This part closes the nose of a towing AGV behind its sensors, floors the electronics bay and seats the upper nose. Datum: centre line, wall's front face, bay's underside.

- Side webs: x ±205. Their lower bends start at x ±200 from y 64. Front bulkhead: y 159.
- Upper nose: sits at z 177, M5 screws at x ±60, ±100, y 20, reached only from above.
- Ballast and electronics, about 27 kg: M8 screws from below at (±120, y 65/125).
- Lower nose with bumper: M5 screws from behind at x ±45, ±122, z 71; it must be lined up sideways.
- On the front, M4 screws: scanner hood (±48, z 132.5/162); optical link (110.5/157.5, z 131.5/164).
- Leads pass at (-112, z 36) in a 30 mm grommet, (0, z 104) in a 16 mm grommet, and (134, z 146), 14 mm.
- A line of sight at (-115, z 147) runs on through a 36 mm hole in the front bulkhead. A loudspeaker lies in the bay below it, at z 118, facing up.

300 a year.

Wall, floor and seat meet along two straight lines, so one sheet bent twice does all three jobs and needs no seams between them. I take 4 mm S235: it gives the M4 screws a thread one diameter long and carries 27 kg between welded edges.

The sheet is 410 mm wide, to meet both side webs. The floor is narrowed to 398 mm from y 62 back, where the side members' bends begin. At the top a 32 mm flange turns back. Its four M5 nuts are pressed in before welding, because nobody can hold a nut there later.

The lower nose gets 6 mm holes for its M5 screws, so it can be shifted into line. The ballast has 9 mm clearance holes. A 26 mm opening keeps the line of sight free and lets the loudspeaker be heard, and the three lead holes take the sizes given. Two further 3.4 mm holes flank the link.

The upper M4 holes end only 3 mm (link) and 5 mm (hood) from the top bend, less than the usual two thicknesses, 8 mm. Cut in the flat sheet, they would be pulled out of shape by the bend. So these four are drilled 3.3 mm and tapped after bending, from the front, where nothing is in the way: seat and floor both turn back.

The part in CadQuery (millimetres):

```python
"""Recess wall. Back of the recess, floor of the nose and seat of the upper nose, in one sheet.

The origin lies on the centre line, 136 ahead of the wall's front face and 30 below the bay's underside.
"""

import cadquery as cq

WIDTH = 420
HALF = WIDTH / 2
WALL = 4
SIDE = 5
SIDE_R = 5
INNER = HALF - SIDE
SILL = 25  # lower edge of the side members
SOLE = SILL + SIDE  # underside of the floor
SILL_Y = 200  # the side members' lower bends begin here
BULKHEAD_Y = (295, 785, 1020, 1500)
BODY_Y = BULKHEAD_Y[0]
FLOOR_HALF = INNER - SIDE_R - 1
RECESS_Z = (147, 207)
WALL_Y = 136
WALL_FLANGE = 32
NOSE_SCREWS = [(x, WALL_Y + 20) for x in (-100, -60, 60, 100)]
OPENING_AT, OPENING_D = (-115, 177), 26
HOOD_SLOT_X = 48
HOOD_SCREWS = [(s * HOOD_SLOT_X, z) for s in (-1, 1) for z in (162.5, 192)]
SHELF_Z = 120
LINK_X = 134
LINK_SCREWS = [(LINK_X + s * 23.5, z) for s in (-1, 1) for z in (161.5, 194)]
LINK_HOLES = [(LINK_X + s * 35.5, 178) for s in (-1, 1)]
LEAD_HOLES = {"antennas": (-112, 66, 30), "scanner": (0, 134, 16), "link": (LINK_X, 176, 14)}  # in the recess wall
SHELF_SCREWS = [(x, SHELF_Z - 19) for x in (-122, -45, 45, 122)]
NOSE_FLOOR = SOLE + WALL
WEIGHT_Y = 231
WEIGHT_SCREWS = [(a * 120, WEIGHT_Y + b * 30) for a in (-1, 1) for b in (-1, 1)]
CLEAR = {3: 3.4, 4: 4.5, 5: 5.5, 6: 6.6, 8: 9, 10: 11}
CLINCH_HOLE = 6.4


def level(z):
    return cq.Workplane("XY", origin=(0, 0, z))


def across(y):
    """The plane at y, with x and z on it. It faces the front."""
    return cq.Workplane("XZ", origin=(0, y, 0))


top = RECESS_Z[1]
inside = WALL  # bend radii
outside = inside + WALL

part = (
    cq.Workplane("YZ")
    .moveTo(WALL_Y + WALL_FLANGE, top)
    .hLineTo(WALL_Y + outside)
    .tangentArcPoint((-outside, -outside))
    .vLineTo(SOLE + outside)
    .tangentArcPoint((outside, -outside))
    .hLineTo(BODY_Y)
    .vLineTo(NOSE_FLOOR)
    .hLineTo(WALL_Y + outside)
    .tangentArcPoint((-inside, inside))
    .vLineTo(top - outside)
    .tangentArcPoint((inside, inside))
    .hLineTo(WALL_Y + WALL_FLANGE)
    .close()
    .extrude(INNER, both=True)
)

wall, floor = across(WALL_Y), level(NOSE_FLOOR)

# the floor clears the bends of the sills
part = (
    part.copyWorkplane(floor)
    .pushPoints([(s * (FLOOR_HALF + INNER) / 2, (SILL_Y - 2 + BODY_Y) / 2) for s in (-1, 1)])
    .rect(INNER - FLOOR_HALF, BODY_Y - SILL_Y + 2)
    .cutBlind(-WALL)
)

part = part.copyWorkplane(wall).pushPoints([OPENING_AT]).hole(OPENING_D, WALL)
for x, z, d in LEAD_HOLES.values():
    part = part.copyWorkplane(wall).pushPoints([(x, z)]).hole(d, WALL)

result = (
    part.copyWorkplane(wall)
    .pushPoints(HOOD_SCREWS + LINK_SCREWS)
    .hole(4, WALL)  # M4; the upper four are drilled and tapped after bending
    .copyWorkplane(wall)
    .pushPoints(LINK_HOLES)
    .hole(CLEAR[3], WALL)
    .copyWorkplane(wall)
    .pushPoints(SHELF_SCREWS)
    .hole(6, WALL)  # wide, to line the lower nose up sideways
    .copyWorkplane(level(top))
    .pushPoints(NOSE_SCREWS)
    .hole(CLINCH_HOLE, WALL)
    .copyWorkplane(floor)
    .pushPoints(WEIGHT_SCREWS)
    .hole(CLEAR[8], WALL)
)
```
